Chips lie in the tank from which a coolant pump draws. A strainer in the pump's foot must keep them out, and a fitter must be able to take it off for cleaning without opening the pump.

- Stop chips over 3 mm; pass 80 L/min.
- It lies under a ledge 1.5 mm thick with a 58 mm opening, in a recess 62.3 mm across and 1.4 mm deep. Only a screw head may stand lower than the recess.
- Two seats, 8.4 mm wide, project from the ledge to 27.5 mm from the axis, 35° each side of the front.
- Opposite, 24 mm behind the axis, an ear on the ledge has a hole for a 2.9 mm tapping screw.
- Above the ledge a tube of 59.9 mm bore surrounds the opening.
- Water-based coolant with grit, 0 to 80 °C.
- Yearly number: 10,000.

One stamping does it: a disc of stainless 304, 62 mm across and 0.6 mm thick, with its mesh and two bent tabs.

The holes are 2 mm, below the 3 mm limit. At 3.1 mm pitch the webs are 1.1 mm, nearly two thicknesses, so the punches leave them whole. Some 270 holes give 860 mm², and 80 L/min passes them at 1,333 / 8.6 = 155 cm/s. The sheet stays plain round the screw and the tabs. Five holes lie partly over the edge of the screw's ear, which costs about 1% of the area.

Each tab is 6 mm wide, rises at 45° and ends flat, overlapping its seat by 1.5 mm. It stands 0.3 mm clear of the ledge's top, so that the disc can be tilted in. One screw through a 3.2 mm hole then holds the other side, and cleaning takes only that screw.

The slits beside the tabs are 1.2 mm wide. Where the tabs rise, the gap grows to about 2.2 mm, still below 3 mm. The tips reach 29 mm from the axis and stay inside the tube.

The part in CadQuery (millimetres):

```python
"""Strainer."""

from math import cos, dist, hypot, radians, sin, sqrt, tan
import cadquery as cq

INLET_T = 1.5
OPENING_D = 58
TAB_SEAT = 27.5
STRAINER_D, STRAINER_T, MESH_D, MESH_PITCH, STRAINER_SCREW_Y = 62, 0.6, 2, 3.1, 24
TAB_W, TAB_SLIT, TAB_ROOT, TAB_BEND, TAB_TIP, TAB_ANGLE = 6, 1.2, 23.5, 24.7, 29, 35
TAB_RISE = STRAINER_T + INLET_T + 0.3  # with the play to tilt the strainer in


def polar(r, angle):
    return r * cos(radians(angle)), r * sin(radians(angle))


TAB_LINE = [(TAB_ROOT - 1, 0), (TAB_BEND, 0), (TAB_BEND + TAB_RISE, TAB_RISE), (TAB_TIP, TAB_RISE)]
TAB_WAYS = (-90 - TAB_ANGLE, -90 + TAB_ANGLE)


def bent_tab():
    """A tab along +x, bent up by 45 degrees and back to level."""
    shift = STRAINER_T * tan(radians(45 / 2))
    (x0, z0), (x1, z1), (x2, z2), (x3, z3) = TAB_LINE
    upper = [
        (x3, z3 + STRAINER_T),
        (x2 - shift, z2 + STRAINER_T),
        (x1 - shift, z1 + STRAINER_T),
        (x0, z0 + STRAINER_T),
    ]
    tab = cq.Workplane("XZ").polyline(TAB_LINE + upper).close().extrude(TAB_W / 2, both=True)
    # inside and outside radius of each bend
    for (x, z), r in (
        (TAB_LINE[1], 2 * STRAINER_T),
        (upper[2], STRAINER_T),
        (TAB_LINE[2], STRAINER_T),
        (upper[1], 2 * STRAINER_T),
    ):
        tab = tab.edges(cq.selectors.NearestToPointSelector((x, 0, z))).fillet(r)
    return tab


def plain(x, y):
    """Whether the sheet stays unpierced here, around the screw and the tabs."""
    return y > STRAINER_SCREW_Y - 5 + abs(x) * tan(radians(30)) or any(
        dist((x, y), polar(TAB_SEAT, a)) < 8 for a in TAB_WAYS
    )


mesh = [(MESH_PITCH * sqrt(3) / 2 * i, MESH_PITCH * (j + i % 2 / 2)) for i in range(-11, 12) for j in range(-10, 10)]
mesh = [p for p in mesh if hypot(*p) < OPENING_D / 2 - 0.3 and not plain(*p)]

strainer = (
    cq.Workplane("XY")
    .circle(STRAINER_D / 2)
    .moveTo(0, STRAINER_SCREW_Y)
    .circle(3.2 / 2)
    .pushPoints(mesh)
    .circle(MESH_D / 2)
    .extrude(STRAINER_T)
)

notch = (
    cq.Workplane("XY")
    .box(10, TAB_W + 2 * TAB_SLIT, STRAINER_T, centered=(False, True, False))
    .translate((TAB_ROOT, 0, 0))
)
tab = bent_tab()
for a in TAB_WAYS:
    strainer = strainer.cut(notch.rotate((0, 0, 0), (0, 0, 1), a))
    strainer = strainer.union(tab.rotate((0, 0, 0), (0, 0, 1), a))

result = strainer
```
